Please design the small driving gear at the right end of a toy robot's cross shaft. It turns two 12-tooth gears, which sit on a rocker round the same shaft, and it must also stop them from sliding off their studs.

Along the shaft, from the middle plane outward: the rocker's face rubs on this part at 11.6 mm with 0.17 N, the driven gears lie from 11.7 to 14.0, and the case wall begins at 15.1.

The shaft's end is 1.2 mm in diameter, with a knurl that stands 0.1 mm over that size. It steps up to 1.5 mm at 11.75, and that step should locate your part. Centre distance is 4.0 mm. The driven gears have module 0.35, a pressure angle of 20° and a profile shift of +0.1. The final gear has 30 teeth and must turn at a third of the shaft's speed.

Peak torque is 5 mN m, set by a clutch. Greased. 200,000 a year.

A third of the speed at a 30-tooth gear fixes ten teeth here. So few would be badly undercut, so they are shifted outward by 0.38 of the module. This thickens their roots and fills the 4.0 mm centre distance.

The teeth run from 11.6 to 14.1. A flange closes the outer end up to 14.9, about 4.6 mm across. It overlaps the driven gears by about 0.8 mm and keeps them on their studs, with 0.2 mm of play in all.

The bore is 1.19 mm and bites on the knurl. The plastic between bore and tooth root is 0.84 mm thick. A chamfer of 0.3 mm at the mouth lets the shaft's step sink in 0.15 mm and stop there.

At 5 mN m the tooth force is 5 / 1.75 = 2.9 N. Acetal carries that and runs quietly with a little grease. The part is injection moulded, with the gate on the flange's rim, away from the teeth.

The model, in CadQuery:

```python
"""Sun gear. Its flange keeps the swing gears on their studs."""

import math
import cadquery as cq

RIB_DRAFT = 0.6
RIB_LEAN = math.tan(math.radians(RIB_DRAFT))
GAP = 0.1  # the flange's diameter exceeds that of the tooth tips by this
LEAD_IN = 0.3
PRESSURE, ROOT_ROOM, SHIFT = 20, 0.1, 0.38
SUN = (0.35, 10, SHIFT)  # module, count, shift
KNURLED = 0.01
SUN_X = (11.6, 14.1)
SET_END = 14.9
SHAFT_TIP = 1.2


def toward(distance, angle):
    return distance * math.cos(math.radians(angle)), distance * math.sin(math.radians(angle))


def involute(angle):
    return math.tan(angle) - angle


def tip_r(gear):
    module, count, shift = gear
    return module * (count / 2 + 1 + shift)


def turned(points):
    """A profile of (r, z), revolved about the z axis."""
    return cq.Workplane("XZ").polyline(points).close().revolve(360, (0, 0, 0), (0, 1, 0))


def post(start, end, d, lean=RIB_LEAN):
    """A round post along z, d across at start, that widens by its draft."""
    r = d / 2
    return turned([(0, start), (r, start), (r + lean * abs(end - start), end), (0, end)])


def seat(d, z):
    """A bore along z, with a lead-in at each end."""
    r = d / 2
    return turned([(0, z[0]), (r + LEAD_IN, z[0]), (r, z[0] + LEAD_IN), (r, z[1] - LEAD_IN), (r + LEAD_IN, z[1]), (0, z[1])])


def teeth(gear, z=0):
    """An involute spur gear's outline at the height z, with a tooth on its x axis."""
    module, count, shift = gear
    angle, pitch = math.radians(PRESSURE), module * count / 2
    base, root, tip = pitch * math.cos(angle), pitch - module * (1 - shift) - ROOT_ROOM, tip_r(gear)

    def half(r):
        thick = math.pi / 2 + 2 * shift * math.tan(angle)
        return math.degrees(thick / count + involute(angle) - involute(math.acos(min(base / r, 1))))

    low = max(base, root + 0.02)
    middle = (low + tip) / 2
    step = 360 / count
    outline = cq.Workplane("XY", origin=(0, 0, z)).moveTo(*toward(root, -half(low)))
    for at in (k * step for k in range(count)):
        outline = (
            outline.lineTo(*toward(low, at - half(low)))
            .threePointArc(toward(middle, at - half(middle)), toward(tip, at - half(tip)))
            .threePointArc(toward(tip, at), toward(tip, at + half(tip)))
            .threePointArc(toward(middle, at + half(middle)), toward(low, at + half(low)))
            .lineTo(*toward(root, at + half(low)))
            .threePointArc(toward(root, at + step / 2), toward(root, at + step - half(low)))
        )
    return outline.close()


hole = SHAFT_TIP - KNURLED

result = (
    teeth(SUN, SUN_X[0])
    .extrude(SUN_X[1] - SUN_X[0])
    .union(post(SET_END, SUN_X[1], 2 * tip_r(SUN) + GAP))
    .cut(seat(hole, (SUN_X[0], SET_END)))
)
```
